A rover's camera head, 0.4 kg in all, has to stand in front of and above the hull's nose, on a support that stays off the hull's lid. From the nose's upright face, x rearward, and from axle height, z up, in mm: M3 threads in the frame's ends lie 9.5 behind the nose's face at y ±52.8, z -10 and 24, with solid pillars of the hull between, and their holes must stay watertight; the lid overhangs the nose by 5 between z 35 and 49 and rises to z 68 at x 32. The head sits on a plane through x 15, z 154 that rises rearward at 25°, with M3 threads at x 9.7, y ±40; cleats shake everything at up to 12 Hz, and one is made yearly.

The support has to leave the nose forward, pass the lid's overhang and come back over it. That shape, with a sloping top, suits a single printed nylon piece.

A front plate 120 mm wide and 12 mm thick stands 7 mm off the nose on four 14 mm bosses, so it clears the lid's 5 mm overhang by 2 mm. Long M3 screws go through the bosses and the nose into the frame, which therefore carries the head, not the hull's thin wall. A groove in each boss's end takes an O-ring round the screw. The heads are sunk 4 mm into the plate, so that 35 mm screws reach 10.5 mm into the frame.

Two cheeks, 4 mm thick, reach back over the lid. Their lower edge is at z 78, 10 mm above its crown. They carry a 4 mm shelf cut at 25°, with two 3.4 mm holes for the head, and stiffen the plate against nodding, but only above z 58. Below that the plate is bare beside its window, two strips of 28 x 12 mm. At 8 mm thick they would give about 0.2 mm per newton at the head, which would then nod at about 17 Hz, and nylon that the sun has warmed to 60 °C, about half as stiff, would bring this down to the cleats' 12 Hz. At 12 mm they are 3.4 times as stiff: the head nods at about 30 Hz, and at 21 when warm.

A window of 64 x 118 mm in the plate saves about 90 g.

The part in FreeCAD (millimetres):

```python
"""Camera mast. Screwed through the hull's nose to the longerons; two cheeks reach back over the lid and carry a slanted shelf.

x runs rearward, with the nose's upright face at -350 and not at 0; z counts up from the axles.
"""

import FreeCAD as App
import Part
from FreeCAD import Vector


def both_sides(*spots):
    return [(x, side * y) for x, y in spots for side in SIDES]


SIDES = (-1, 1)
CLEAR = {2.5: 2.7, 3: 3.4, 4: 4.5, 5: 5.5, 6: 6.6, 12: 12.4}
DRIVE_FACE = 56
FRAME_T = 6.35
FRAME_MID = DRIVE_FACE - FRAME_T / 2
MAST_SCREWS_Z = (-10, 24)
NOSE_X = -350
HULL_GLAND = (7.6, 1.55)
HEAD_AT = (-345, 176)
HEAD_PITCH = 25
HOOD_Z = (-24, 19)
HOOD_SCREWS = both_sides((-6, 40))
MAST_WINDOW = (-32, 32, -6, 112, 10)
MAST_BOSS_D = 14
MAST_BEVEL = 20
MAST_RECESS = (7, 4)  # diameter and depth, for the screws' heads
MAST_Y, MAST_FACE, MAST_PLATE, MAST_WALL, MAST_FOOT, MAST_CHEEK = 60, -369, 12, 4, -18, (-308, 78)
MAST_SCREWS = [(side * FRAME_MID, z) for side in SIDES for z in MAST_SCREWS_Z]


def posts(d, x0, x1):
    """Cylinders along x, one at each of the mast's screws."""
    return [Part.makeCylinder(d / 2, x1 - x0, Vector(x0, y, z), Vector(1, 0, 0)) for y, z in MAST_SCREWS]


def above(plane, offset=0):
    """A block that covers all of the mast above a plane."""
    return Part.makeBox(200, 200, 100, Vector(-100, -100, offset)).transformed(plane.toMatrix())


HEAD = App.Placement(Vector(HEAD_AT[0], 0, HEAD_AT[1]), App.Rotation(Vector(0, 1, 0), -HEAD_PITCH))

shelf = HEAD * App.Placement(Vector(0, 0, HOOD_Z[0]), App.Rotation())
back = MAST_FACE + MAST_PLATE
room = Part.makeBox(-back, 2 * (MAST_Y - MAST_WALL), HEAD_AT[1], Vector(back, MAST_WALL - MAST_Y, 0))
room = room.cut(above(shelf, -MAST_WALL))

points = [(MAST_FACE, MAST_FOOT), (back, MAST_FOOT), (back, MAST_CHEEK[1] - MAST_BEVEL), (back + MAST_BEVEL, MAST_CHEEK[1]), MAST_CHEEK, (MAST_CHEEK[0] - 18, HEAD_AT[1]), (MAST_FACE, HEAD_AT[1])]
profile = Part.makePolygon([Vector(x, -MAST_Y, z) for x, z in points + points[:1]])
mast = Part.Face(profile).extrude(Vector(0, 2 * MAST_Y, 0))
# the two edges across the mast at the cheeks' lower side
edges = [e for e in mast.Edges if abs(e.CenterOfMass.y) < 1e-4 and abs(e.CenterOfMass.z - MAST_CHEEK[1]) < 1e-4]
mast = mast.makeFillet(6, edges)
mast = mast.cut(above(shelf)).cut(room)

y0, y1, z0, z1, radius = MAST_WINDOW
window = Part.makeBox(MAST_PLATE, y1 - y0, z1 - z0, Vector(MAST_FACE, y0, z0))
window = window.makeFillet(radius, [e for e in window.Edges if abs(e.Length - MAST_PLATE) < 1e-4])
mast = mast.cut(window)

mast = mast.multiFuse(posts(MAST_BOSS_D, back, NOSE_X)).removeSplitter()
for hole in (posts(CLEAR[3], MAST_FACE, NOSE_X)
             + posts(MAST_RECESS[0], MAST_FACE, MAST_FACE + MAST_RECESS[1])
             + posts(HULL_GLAND[0], NOSE_X - HULL_GLAND[1], NOSE_X)):
    mast = mast.cut(hole)
for x, y in HOOD_SCREWS:
    hole = Part.makeCylinder(CLEAR[3] / 2, MAST_WALL, Vector(x, y, -MAST_WALL))
    mast = mast.cut(hole.transformed(shelf.toMatrix()))

result = mast.removeSplitter()
Part.show(result)
```
